Central hub for a classroom quadcopter; 5,000 a year. Datum: craft centre at floor level, nose toward -y.

- Four carbon rods, 3.5 mm square, at 45° to the nose: axes at z 31, inner ends at radius 24.
- Battery pouch up to 29.2 x 6.8 x 75: underside z 30.8, rear end y 27.7. Pupils change it. Foam takes up its play: 1.5 mm thick above, 2 mm in front.
- Camera 20 wide, 28.6 long, 9 high: top z 23, centre y -5, removable.
- Controller and canopy: four M2 x 10 screws on a 41 mm square. Grommets of 3 mm bore rest at z 45.3, canopy ears at z 47.7.
- Connector holder: foot 2.8 x 4 x 2.6, underside z 29.9, screwed from below. Connector axis x 23, y -6.2, z 37.5, front turned 12° outward; foot centred 3.2 inboard. Stop the socket 16.8 behind it.
- Motor leads: two of 0.8 mm on each arm, pressed side by side into an open clip under it, at radius 31.4. Mark each arm with its rotor's direction, seen from above: two bars for anticlockwise (rear left, front right), one for clockwise.

Loads: 24 N upward at radius 116 on any arm; 15 N forward on the connector.

The 24 N landing decides the structure. Two diagonals, 3.8 mm wide and 7.8 mm deep, cross under the battery. Where their full depth ends, at radius 17, the stress is 24 x 99 / 38.5 = 62 MPa, which suits PA6-GF30.

So many features call for injection moulding. Four slides form the boom sockets, 3.6 mm square and about 9 mm deep, which leaves 0.05 mm a side for epoxy.

The battery lies under two lips with ramps at the rear, against a nose finger. A leaf 6 mm wide and 1 mm thick springs up behind it. Openings in the floor let the mould reach under lips and leaf. Two snap hooks hold the camera.

Each post ends in a 3 mm spigot up to z 47.7. It takes the screw's clamping, so the grommet stays soft. The posts are tapped M2. A pocket takes the connector holder's foot, and a stop backs the socket.

The model, in FreeCAD:

```python
"""Hub."""

import math
import FreeCAD as App
import Part
from FreeCAD import Vector

DRAFT = 1
LEAN = math.tan(math.radians(DRAFT))
SHUT_OFF = 3  # the lean of faces along which a mould's halves shut on each other
SHUT_LEAN = math.tan(math.radians(SHUT_OFF))
LEAD_IN = 0.3
ARMS = {"rear left": 45, "rear right": 135, "front right": 225, "front left": 315}
SIDES = [(1, 1), (-1, 1), (-1, -1), (1, -1)]  # signs of x and y, arm by arm
HANDS = [1, -1, 1, -1]  # 1: the rotor turns anticlockwise seen from above
BOOM = 3.5
BOOM_Z = 31
BOOM_START = 24
BOOM_SOCKET = BOOM + 0.1  # the boom slides in to its stop, with a bond line of 0.05 for epoxy
MOTOR_LEAD_D, GRIP_SQUEEZE = 0.8, 0.2  # the ribs pinch the leads' insulation
GRIP_GAP, GRIP_RIB, GRIP_HEIGHT, GRIP_LENGTH = 2 * MOTOR_LEAD_D - GRIP_SQUEEZE, 0.9, 1, 3
HUB_GRIP_R = 31.4
MARKS = {-1: 1, 1: 2}
MARK_WIDTH = 1
MARK_HEIGHT = 0.3
MARK_PITCH = 2.4
HUB_MARK_R = 28
CELL_WIDTH, CELL_THICK, CELL_FRONT = 28.5, 6.2, -46.3
CELL_LENGTH = 74
CELL_SIDE_PLAY, CELL_TOP_PLAY, CELL_END_PLAY = 0.45, 1, 1.5  # the bay takes a pouch of up to 29.2 x 6.8 x 75
CAMERA_WIDTH, CAMERA_LENGTH, CAMERA_THICK, CAMERA_Y = 20, 28.6, 9, -5
HUB_Z, FLOOR_Z, RIB = 27, 30.8, 1.8
DIAGONAL, SIDE_WALL, SIDE_WALL_TOP = 3.8, 2.8, 33.6  # the ribs that carry the arms
KEEL_Z, KEEL_FLAT, KEEL_END = 23, 17, 27  # the diagonals go on below the floor, and run out under the sockets
HUB_REACH, HUB_SOCKET_WIDTH, HUB_SOCKET_TOP, HUB_SOCKET_ROOT, HUB_SOCKET_TAPER = 33, 6.2, 34.5, 18.6, 6
CHANNEL = CELL_WIDTH / 2 + CELL_SIDE_PLAY
FRAME = CHANNEL + RIB / 2  # centre lines of the square of ribs
POST, POST_D, POST_TOP, POST_RIB_TOP, POST_BLEND = 20.5, 5.2, 45.3, 41, 0.3
POST_R = POST * math.sqrt(2)
TAP_D, TAP_DRILL, TAP_DEPTH, DRILL_DEPTH, CORE_DEPTH = 2, 1.6, 8.8, 10.2, 13.4  # from the spigot's top
NOSE_Y, NOSE_WIDTH, NOSE_TOP, NOSE_ROOT, NOSE_WEB, NOSE_HOLE_D = -52, 4.4, 36.5, (19.3, -23), 1, 13
STOP_Y = CELL_FRONT - CELL_END_PLAY
LIP_X, LIP_LENGTH, LIP_THICK, LIP_RAMP, LIP_RISE = 12.3, 17, 1.2, 6, 2.4  # over the battery's edges, with a ramp at the rear
LIP_Z = FLOOR_Z + CELL_THICK + CELL_TOP_PLAY
LIP_TOP = LIP_Z + LIP_RISE
LIP_WINDOW = LIP_LENGTH + 0.3 + 2 * SHUT_LEAN * (LIP_TOP - HUB_Z)  # the floor's opening under each lip
CHEEK, CHEEK_THICK = 17, 2.2  # the lips' cheeks run out on the sockets
TONGUE_WIDTH, TONGUE_THICK, TONGUE_ROOT, TONGUE_END, TONGUE_Z = 6, 1, 8.5, 35, FLOOR_Z - 1.2  # battery catch
CATCH_Y, CATCH, CATCH_CREST, CATCH_ROUND = CELL_FRONT + CELL_LENGTH + 0.1, 1.6, 2, 0.4  # it bears on the sliding pouch with 2 N
GUARD_GAP, GUARD_DROP = 1, 0.8  # a rail on each side carries the battery, and stops the finger that presses the catch
GUARD_X = TONGUE_WIDTH / 2 + GUARD_GAP + RIB / 2
HOOK_WIDTH, HOOK_THICK, BARB, LUG_X, LUG_WIDTH, LUG_HEIGHT = 5.5, 1.2, 0.6, 7.5, 1.6, 2  # camera mount
HOOK_X, HOOK_Z = CAMERA_WIDTH / 2 + 0.05, KEEL_Z - CAMERA_THICK - 0.15
HOOK_LEAN = LEAN * (HUB_Z - HOOK_Z)
HOOK_RIB = HOOK_THICK + 0.4
RCY_WIDTH = 4.2
RCY_HEIGHT = 7.2
RCY_SOCKET = 18
RCY_AT, RCY_TURN = (23, -6.2, 37.5), 12  # turned outward, so that a full-size plug is gripped and drawn past the post
INLET = App.Placement(Vector(*RCY_AT), App.Rotation(Vector(0, 0, 1), RCY_TURN))
CLIP_LENGTH, CLIP_X, CLIP_HEIGHT = 4, (-4.6, 3.2), 10
RCY_FRONT = -1.2
RCY_STOP = 1.4
RCY_REAR = RCY_FRONT + RCY_SOCKET
FOOT_WIDTH, FOOT_DEPTH, FOOT_PLAY, FOOT_HOLE = 2.8, 2.6, 0.1, 1.4  # the holder's foot, screwed from below
FOOT_X, FOOT_Z, FOOT_SCREW_Z = CLIP_X[0] + FOOT_WIDTH / 2, -CLIP_HEIGHT / 2 - FOOT_DEPTH, HUB_Z - RCY_AT[2]
DAMPER_BORE = 3
DAMPER_FLANGE = 0.7
BOARD_Z, BOARD_THICK = POST_TOP + DAMPER_FLANGE, 1
BOARD_TOP = BOARD_Z + BOARD_THICK
RIM_Z = BOARD_TOP + DAMPER_FLANGE


def face(corners):
    """A flat face with the given corners."""
    return Part.Face(Part.makePolygon([*corners, corners[0]]))


def around(shape, *angles):
    """Copies of a shape, turned about z."""
    return [shape.rotated(Vector(0, 0, 0), Vector(0, 0, 1), angle) for angle in angles]


def turned(profile):
    """A solid of revolution about z, from (radius, z) corners."""
    return face([Vector(r, 0, z) for r, z in profile]).revolve(Vector(0, 0, 0), Vector(0, 0, 1), 360)


def drafted(x, y, z, length, width, height, angle=0):
    """A block on z, centred on x, y, that narrows upward (downward for a negative height)."""
    a, b, inset = length / 2, width / 2, LEAN * abs(height)
    block = Part.makeWedge(-a, 0, -b, inset - b, inset - a, a, abs(height), b, b - inset, a - inset)
    upright = App.Rotation(Vector(1, 0, 0), 90 if height > 0 else -90)
    block.Placement = App.Placement(Vector(x, y, z), App.Rotation(Vector(0, 0, 1), angle) * upright)
    return block


def rib(a, b, width=RIB, top=FLOOR_Z):
    """A drafted rib of the hub from a to b."""
    angle = math.degrees(math.atan2(b[1] - a[1], b[0] - a[0]))
    return drafted((a[0] + b[0]) / 2, (a[1] + b[1]) / 2, HUB_Z, math.dist(a, b), width, top - HUB_Z, angle)


def lengthwise(profile, x0, x1):
    """A (y, z) profile drawn out from x0 to x1."""
    return face([Vector(x0, y, z) for y, z in profile]).extrude(Vector(x1 - x0, 0, 0))


def lead_grip():
    """Two ribs along x that stand on z = 0, with a lead-in between their tops."""
    inner, outer = GRIP_GAP / 2, GRIP_GAP / 2 + GRIP_RIB
    grip = lengthwise([(inner, -0.2), (outer, -0.2), (outer, GRIP_HEIGHT), (inner + LEAD_IN, GRIP_HEIGHT), (inner, GRIP_HEIGHT - LEAD_IN)], -GRIP_LENGTH / 2, GRIP_LENGTH / 2)
    return [grip, grip.mirror(Vector(0, 0, 0), Vector(0, 1, 0))]


def boom_core():
    """The hub's socket for a boom, on the arm along +x."""
    mouth = BOOM_SOCKET + LEAD_IN
    a, b = BOOM_SOCKET / 2, mouth / 2
    end = HUB_REACH - 0.1
    bore = Part.makeBox(end - BOOM_START, BOOM_SOCKET, BOOM_SOCKET, Vector(BOOM_START, -a, BOOM_Z - a))
    lead_in = Part.makeWedge(-a, 0, -a, -b, -b, a, 2 * LEAD_IN, a, b, b)
    lead_in.Placement = App.Placement(Vector(end - 2 * LEAD_IN, 0, BOOM_Z), App.Rotation(Vector(0, 0, 1), -90))
    opening = Part.makeBox(HUB_REACH + 1 - end, mouth, mouth, Vector(end, -b, BOOM_Z - b))
    return bore.multiFuse([lead_in, opening]).removeSplitter()


def lip_line(rise=0, past=0):
    """y and z along a battery lip's underside, from its front to the top of its ramp."""
    end = LIP_LENGTH / 2
    return [(-end - past, LIP_Z + rise), (end - LIP_RAMP, LIP_Z + rise), (end + past, LIP_Z + rise + LIP_RISE * (1 + past / LIP_RAMP))]


def lip_core():
    """The way up from below to the underside of the battery lip on the +x side; its three open sides lean as shut-offs."""
    line = lip_line(past=1)
    height = POST_TOP - HUB_Z
    low_x, high_x = [LIP_X - 0.05 - SHUT_LEAN * (LIP_TOP - z) for z in (HUB_Z, POST_TOP)]
    low_y, high_y = LIP_WINDOW / 2, LIP_WINDOW / 2 - SHUT_LEAN * height
    back = CHANNEL + 0.5
    core = Part.makeWedge(low_x, 0, -low_y, -high_y, high_x, back, height, low_y, high_y, back - LEAN * height)
    core.Placement = App.Placement(Vector(0, 0, HUB_Z), App.Rotation(Vector(1, 0, 0), 90))
    return core.common(lengthwise([(line[0][0], HUB_Z), *line, (line[-1][0], HUB_Z)], -POST, POST))


def tongue_core():
    """The way up from below to the underside of the battery's catch."""
    end = TONGUE_END + 2
    return drafted(0, (TONGUE_ROOT + end) / 2, HUB_Z, TONGUE_WIDTH + 2 * GUARD_GAP + 0.2, end - TONGUE_ROOT, TONGUE_Z - HUB_Z)


def battery_catch():
    """A leaf just under the floor: its ramp lets the battery in, its round crest slides under the pouch, and its step keeps it."""
    top, crest = TONGUE_Z + TONGUE_THICK, FLOOR_Z + CATCH
    catch = lengthwise([(DIAGONAL / 2, TONGUE_Z), (TONGUE_END, TONGUE_Z), (TONGUE_END, top - 0.2), (CATCH_Y + CATCH_CREST, crest),
                        (CATCH_Y, crest), (CATCH_Y, top), (DIAGONAL / 2, top)], -TONGUE_WIDTH / 2, TONGUE_WIDTH / 2)
    edges = [e for e in catch.Edges if e.CenterOfMass.z > crest - 0.01 and abs(e.CenterOfMass.x) < 0.01]
    return catch.makeFillet(CATCH_ROUND, edges)


def nose_finger():
    """The battery's forward stop, with round edges."""
    finger = rib((0, NOSE_Y), (0, STOP_Y), NOSE_WIDTH, NOSE_TOP)
    return finger.makeFillet(0.4, [e for e in finger.Edges if e.CenterOfMass.z > HUB_Z + 0.01])


def hook_taper(low):
    """What lies between the camera hooks' sides, from the floor down to low; they lean as shut-offs."""
    root, end = HOOK_WIDTH / 2, HOOK_WIDTH / 2 - SHUT_LEAN * (HUB_Z - low)
    return lengthwise([(-end, low), (end, low), (root, HUB_Z), (-root, HUB_Z)], -FRAME, FRAME)


def camera_hook():
    """The snap hook on the +x side."""
    tip = HOOK_Z - 1.8
    profile = [(HOOK_X + HOOK_LEAN, HUB_Z), (HOOK_X, HOOK_Z), (HOOK_X - BARB, HOOK_Z), (HOOK_X - BARB, HOOK_Z - 0.4), (HOOK_X + 0.3, tip),
               (HOOK_X + HOOK_THICK - 0.05, tip), (HOOK_X + HOOK_LEAN + HOOK_THICK, HUB_Z)]
    hook = face([Vector(x, -HOOK_WIDTH, z) for x, z in profile]).extrude(Vector(0, 2 * HOOK_WIDTH, 0))
    return hook.common(hook_taper(tip))


def socket_outline(z, inset):
    """The corners of a boom socket's outline at z, drawn in by inset."""
    half, neck, neck_half = HUB_SOCKET_WIDTH / 2, HUB_SOCKET_ROOT - HUB_SOCKET_TAPER, DIAGONAL / 2 - 0.1
    slope = (half - neck_half) / HUB_SOCKET_TAPER
    slant = math.hypot(1, slope)
    side = [(neck + inset, neck_half + inset * (slope - slant)), (HUB_SOCKET_ROOT + inset * (slant - 1) / slope, half - inset), (HUB_REACH - inset, half - inset)]
    return [Vector(x, -y, z) for x, y in side] + [Vector(x, y, z) for x, y in reversed(side)]


def hub_arm():
    """A boom's socket with its post, on the arm along +x; it narrows into the diagonal."""
    post_r, foot = POST_D / 2, HUB_SOCKET_TOP + POST_BLEND
    low = socket_outline(HUB_Z, 0)
    high = socket_outline(HUB_SOCKET_TOP, LEAN * (HUB_SOCKET_TOP - HUB_Z))
    walls = [face([low[i - 1], low[i], high[i], high[i - 1]]) for i in range(len(low))]
    socket = Part.makeSolid(Part.makeShell([face(low), face(high), *walls]))
    post = turned([(0, HUB_SOCKET_TOP), (post_r + POST_BLEND, HUB_SOCKET_TOP), (post_r, foot), (post_r - LEAN * (POST_TOP - foot), POST_TOP),
                   (DAMPER_BORE / 2, POST_TOP), (DAMPER_BORE / 2 - LEAN * (RIM_Z - POST_TOP), RIM_Z), (0, RIM_Z)])
    post_rib = drafted((BOOM_START + 0.3 + POST_R) / 2, 0, HUB_SOCKET_TOP, POST_R - BOOM_START - 0.3, RIB, POST_RIB_TOP - HUB_SOCKET_TOP)
    grips = [g.rotated(Vector(0, 0, 0), Vector(1, 0, 0), 180).translated(Vector(HUB_GRIP_R, 0, HUB_Z)) for g in lead_grip()]
    return socket.multiFuse([post.translated(Vector(POST_R, 0, 0)), post_rib, *grips])


def keel():
    """What lies below the floor of the diagonal along x."""
    profile = [(-KEEL_END, HUB_Z), (-KEEL_FLAT, KEEL_Z), (KEEL_FLAT, KEEL_Z), (KEEL_END, HUB_Z)]
    part = face([Vector(x, -DIAGONAL, z) for x, z in profile]).extrude(Vector(0, 2 * DIAGONAL, 0))
    return part.common(drafted(0, 0, HUB_Z, 2 * HUB_REACH, DIAGONAL, KEEL_Z - HUB_Z - 1))


def battery_lips():
    """The battery's lips on their cheeks."""
    parts = []
    for s in (1, -1):
        parts.append(rib((s * (CHANNEL + CHEEK_THICK / 2), -POST), (s * (CHANNEL + CHEEK_THICK / 2), POST), CHEEK_THICK, POST_TOP))
        parts.append(drafted(s * (LIP_X + FRAME) / 2, 0, LIP_Z, FRAME - LIP_X, LIP_LENGTH, POST_TOP - LIP_Z))
    outline = [(-CHEEK, FLOOR_Z), (-CHEEK, HUB_SOCKET_TOP), *lip_line(LIP_THICK, 1), (CHEEK, HUB_SOCKET_TOP), (CHEEK, FLOOR_Z)]
    return parts[0].multiFuse(parts[1:]).common(lengthwise(outline, -POST, POST))


def hub_moulding():
    """The hub as it leaves the mould, before its posts are tapped."""
    guard_drop = lengthwise([(CATCH_Y - 2, FLOOR_Z + 0.1), (CATCH_Y + 1, FLOOR_Z - GUARD_DROP), (TONGUE_END + 2, FLOOR_Z - GUARD_DROP), (TONGUE_END + 2, FLOOR_Z + 0.1)], -CHANNEL / 2, CHANNEL / 2)

    # four sockets with their posts, cut back to the battery's channel, and each marked with its rotor's hand
    channel = drafted(0, 0, POST_TOP, 2 * (CHANNEL + LEAN * (POST_TOP - HUB_Z)), 80, FLOOR_Z - POST_TOP)
    parts = [arm.cut(channel) for arm in around(hub_arm(), *ARMS.values())]
    for angle, (sx, sy), hand in zip(ARMS.values(), SIDES, HANDS):
        for k in range(MARKS[hand]):
            mark = drafted(HUB_MARK_R + k * MARK_PITCH, sx * sy * HUB_SOCKET_WIDTH / 2, HUB_Z, MARK_WIDTH, 2 * MARK_HEIGHT, HUB_SOCKET_TOP - HUB_Z - 0.3)
            parts += around(mark, angle)

    # floor: two deep diagonals, the side walls, and a rib across the front
    parts += around(keel(), 45, 135)
    parts.append(rib((-FRAME, -FRAME), (FRAME, -FRAME)))
    for s in (1, -1):
        parts.append(rib((-FRAME, -s * FRAME), (FRAME, s * FRAME), DIAGONAL))
        parts.append(rib((s * (CHANNEL + SIDE_WALL / 2), 1.6 - FRAME), (s * (CHANNEL + SIDE_WALL / 2), FRAME - 1.6), SIDE_WALL, SIDE_WALL_TOP))
        # rail beside the catch, and its brace
        parts.append(rib((s * GUARD_X, GUARD_X), (s * GUARD_X, TONGUE_END + 1)))
        parts.append(rib((s * GUARD_X, FRAME), (s * FRAME, FRAME)))
        # rib over the camera's hook, tied to the side wall, and the lugs at the camera's ends
        x = s * (HOOK_X + HOOK_LEAN + HOOK_RIB / 2)
        parts.append(rib((x, -abs(x)), (x, abs(x)), HOOK_RIB))
        for end in (1, -1):
            parts.append(rib((x, end * (LIP_WINDOW + RIB) / 2), (s * FRAME, end * (LIP_WINDOW + RIB) / 2), RIB + 0.6))
        for x, end in ((GUARD_X + 0.1, 1), (LUG_X, -1)):
            parts.append(drafted(s * x, CAMERA_Y + end * (CAMERA_LENGTH / 2 + RIB), HUB_Z, LUG_WIDTH, 2 * RIB - 0.2, KEEL_Z - LUG_HEIGHT - HUB_Z))
        parts.append(rib((s * 1.1, NOSE_Y + 0.7), (s * NOSE_ROOT[0], NOSE_ROOT[1])))
    parts += around(camera_hook(), 0, 180)

    # battery lips on their cheeks
    parts.append(battery_lips())
    hub = parts[0].multiFuse(parts[1:]).removeSplitter()
    core = lip_core()
    hub = hub.cut([core, core.mirror(Vector(0, 0, 0), Vector(1, 0, 0))])

    # nose: web, and the finger that stops the battery
    corners = [(0, NOSE_Y + 1), NOSE_ROOT, (FRAME, -FRAME), (-FRAME, -FRAME), (-NOSE_ROOT[0], NOSE_ROOT[1])]
    web = face([Vector(x, y, HUB_Z) for x, y in corners]).extrude(Vector(0, 0, NOSE_WEB))
    web = web.cut(Part.makeCylinder(NOSE_HOLE_D / 2, NOSE_WEB, Vector(0, NOSE_ROOT[1] - 4, HUB_Z)))

    # tail: the catch on its root, between the rails
    tail = rib((0, DIAGONAL / 2), (0, TONGUE_ROOT + 1), 2 * GUARD_X, TONGUE_Z)
    hub = hub.multiFuse([web, nose_finger(), tail]).removeSplitter()
    hub = hub.cut([guard_drop, tongue_core()])

    # bracket with a pocket for the connector holder's foot, and the stop behind the power socket
    inlet = App.Placement(Vector(RCY_AT[0], RCY_AT[1], 0), INLET.Rotation).toMatrix()
    bracket = rib((CLIP_X[0] - 2.2, 0), (CLIP_X[0] + FOOT_WIDTH + 1.3, 0), CLIP_LENGTH + 2.6, RCY_AT[2] - CLIP_HEIGHT / 2 - 0.2)
    hub = hub.multiFuse([battery_catch(), bracket.transformed(inlet)])
    width, length = FOOT_WIDTH + 2 * FOOT_PLAY, CLIP_LENGTH + 2 * FOOT_PLAY
    pocket = Part.makeBox(width, length, FOOT_DEPTH, Vector(FOOT_X - width / 2, -length / 2, FOOT_Z))
    screw_hole = Part.makeCylinder(FOOT_HOLE / 2, FOOT_Z - FOOT_SCREW_Z, Vector(FOOT_X, 0, FOOT_SCREW_Z))
    hub = hub.cut([pocket.transformed(INLET.toMatrix()), screw_hole.transformed(INLET.toMatrix())])
    stop = rib((-RCY_WIDTH / 2 - 1, RCY_REAR + RIB / 2), (RCY_WIDTH / 4, RCY_REAR + RIB / 2), top=RCY_AT[2] - RCY_HEIGHT / 2 + RCY_STOP)
    hub = hub.fuse(stop.transformed(inlet)).removeSplitter()

    # boom sockets and the cored posts
    cores = around(boom_core(), *ARMS.values())
    for sx, sy in SIDES:
        cores.append(Part.makeCone(TAP_DRILL / 2 - 0.15, TAP_DRILL / 2 - 0.05, CORE_DEPTH, Vector(sx * POST, sy * POST, RIM_Z - CORE_DEPTH)))
    return hub.cut(cores).removeSplitter()


hub = hub_moulding()
for sx, sy in SIDES:
    hub = hub.cut(Part.makeCylinder(TAP_D / 2, TAP_DEPTH, Vector(sx * POST, sy * POST, RIM_Z - TAP_DEPTH)))
    hub = hub.cut(Part.makeCylinder(TAP_DRILL / 2, DRILL_DEPTH, Vector(sx * POST, sy * POST, RIM_Z - DRILL_DEPTH)))

result = hub
Part.show(result)
```
